Above a zinc pump, a hydraulic cylinder drives the plunger down with 14.8 kN at up to 3.8 m/s, and a support has to hold that cylinder on the pump's saddle. From the plunger's axis and the saddle's top, the cylinder's flange sits 410 mm up, with a 45 mm spigot and four M12 screws at 105 x 52 mm; the saddle has four M16 threads at 244 x 76 mm, and grease nipples 170 mm to each side that must stay free. In between, a 46 x 36 mm coupling travels from 216 down to 98 mm, to be reached from the front only, as people may stand behind; the 26 mm plunger is lifted out upward once cylinder and coupling are off, and 20 supports are needed a year.

The cylinder tries to lift off as it pushes, so the support works in tension. I make it one block with a window, because a welded frame would put its seams in the path of every shot.

The window is 140 mm wide and open at the front, so the coupling can be undone and taken out there. A 10 mm wall is left at the back, which keeps hands off the moving coupling.

With 30 mm legs, the section carries 14,800 / (200 x 120 - 140 x 110) = 1.7 N/mm² on average. Stress is therefore no limit. The 45 mm top has room for M12 threads 28 mm deep, and its 45 mm bore both centres the cylinder and lets the plunger out.

The feet spread to 284 mm, which puts the M16 heads outside the legs and stays clear of the nipples.

The outline is flame-cut from S355 plate and stress-relieved. Window, feet and top are then milled.

The part in build123d (millimetres):

```python
"""Shot yoke. The origin lies on the plunger's axis, 150 below the saddle's top; z points up the plunger, -y to the front."""

from functools import cache
from build123d import *

RIGHT = (1, 0, 0)
UP = (0, 0, 1)
DOWN = (0, 0, -1)
FLOOR = Location()
CLEAR = {3: 3.4, 4: 4.5, 5: 5.5, 6: 6.6, 8: 9, 10: 11, 12: 13.5, 16: 17.5}  # clearance holes


def span(size):
    """A size is (from, to), or a width about zero."""
    return tuple(sorted(size)) if isinstance(size, tuple) else (-size / 2, size / 2)


def both(value):
    return (-value, value)


def grid(xs, ys, zs):
    """Every combination of the coordinates; each is one number or several."""
    xs, ys, zs = [(v,) if isinstance(v, (int, float)) else v for v in (xs, ys, zs)]
    return [(x, y, z) for x in xs for y in ys for z in zs]


def facing(point, way):
    """A place whose z points along way; its y points up where it can."""
    across = Vector(UP).cross(Vector(way))
    return Plane(point, x_dir=across if across.length > 0.01 else RIGHT, z_dir=way).location


def spots(frame, points, way=UP):
    return [frame * facing(p, way) for p in (points if isinstance(points, list) else [points])]


def block(x, y, z, radius=0, along=Axis.Z, mode=Mode.ADD):
    """A box between limits; radius rounds the edges that run along one axis."""
    (x0, x1), (y0, y1), (z0, z1) = span(x), span(y), span(z)
    solid = Solid.make_box(x1 - x0, y1 - y0, z1 - z0, Plane((x0, y0, z0)))
    add(solid.fillet(radius, solid.edges().filter_by(along)) if radius else solid, mode=mode)


def pocket(x, y, z, radius=0, along=Axis.Z):
    block(x, y, z, radius, along, Mode.SUBTRACT)


def boss(d, points, way, length, mode=Mode.ADD):
    with Locations(*spots(FLOOR, points, way)):
        Cylinder(d / 2, length, align=(Align.CENTER, Align.CENTER, Align.MIN), mode=mode)


def drill(d, points, way, depth):
    boss(d, points, way, depth, Mode.SUBTRACT)


def prism(plane, corners, depth, radius=0, mode=Mode.ADD):
    """An outline on a plane, extruded between two limits along its normal."""
    start, end = span(depth)
    with BuildSketch(plane.offset(start)) as outline:
        Polygon(*corners, align=None)
        if radius:
            fillet(outline.vertices(), radius)
    extrude(outline.sketch, end - start, dir=plane.z_dir, mode=mode)


SADDLE_TOP = 150
SHOT_PILOT = 45
YOKE_TOP, YOKE_FOOT, YOKE_SCREWS = 560, 52, (both(122), both(38))
YOKE_WINDOW, YOKE_BACK = (140, (SADDLE_TOP - 30, YOKE_TOP - 45), 25), 50  # open at the front (-y) and down to the saddle: its back wall keeps hands from plunger and coupling
SHOT_FLANGE = (both(52.5), both(26))


@cache
def make_shot_yoke():
    with BuildPart() as piece:
        ledge = SADDLE_TOP + YOKE_FOOT
        half = [(142, SADDLE_TOP), (142, ledge), (106, ledge), (100, ledge + 12), (100, YOKE_TOP - 20), (80, YOKE_TOP)]
        prism(Plane.XZ, half + [(-x, z) for x, z in reversed(half)], 120)
        width, ends, radius = YOKE_WINDOW
        pocket(width, (-60, YOKE_BACK), ends, radius, Axis.Y)
        drill(SHOT_PILOT, (0, 0, YOKE_TOP), DOWN, 45)
        drill(12, grid(*SHOT_FLANGE, YOKE_TOP), DOWN, 28)
        drill(CLEAR[16], grid(*YOKE_SCREWS, SADDLE_TOP), UP, YOKE_FOOT)
    return piece.part


result = make_shot_yoke()
```
